- The fixed contact of a gas switch has six sprung copper fingers round a 20 mm rod. This part protects them: the arc must burn on it and not on their silver.
- It sits on the end of one finger. That end face runs from radius 10.5 to 13 and is about 8.7 wide at its inner edge.
- With the rod in, the part must not rub. As the rod leaves, the fingers spring inwards by 0.3, and it must then touch the rod's arcing tip, which is also 20 round.
- In some poles a ring electrode begins 3.5 beyond the finger's end.
- It interrupts 630 A regularly and 20 kA rarely, in SF6.
- 9,000 a year.

Copper or silver would melt away under the arc. Tungsten-copper resists it and still conducts, but it is costly to machine, so the shape is a plain block that can be pressed, sintered and infiltrated with copper. It is then silver brazed to the finger.

The block is 8 mm wide, which fits the finger's end, and 3 mm thick in the radial direction. Its inner face lies at radius 10.05. That leaves 0.05 mm to the closed rod, and the finger's 0.3 mm of spring closes this gap as soon as the silvered lips run off the rod. A pressed and infiltrated block varies by about 0.1 mm, which is more than the gap: placed by its outer face, it could rub. It is therefore brazed with its inner face held against a ceramic mandrel, to which the solder doesn't stick. The mandrel measures 20 mm in the lips and 20.1 mm at the block, and both finger and block are pressed onto it. The block's scatter then goes to its outer face, where it does no harm.

It is 3 mm high, so 0.5 mm remains to the ring electrode. Both long upper edges have a radius of 1 mm.

The part in CadQuery (millimetres):

```python
"""Arcing nose. Tungsten-copper end of one finger. It stands clear of the closed rod, and springs in onto the arcing tip as the silvered lips run off it."""

import cadquery as cq

ROD_D = 20
FINGER_NOSE = (8, 3)

(wide, high), face = FINGER_NOSE, ROD_D / 2 + 0.05  # brazed with this face against a stepped mandrel, which sets the 0.05

result = (
    cq.Workplane("XY", origin=(0, face, 0))
    .box(wide, 3, high, centered=(True, False, False))
    .faces(">Z")
    .edges("|X")
    .fillet(1)
)
```
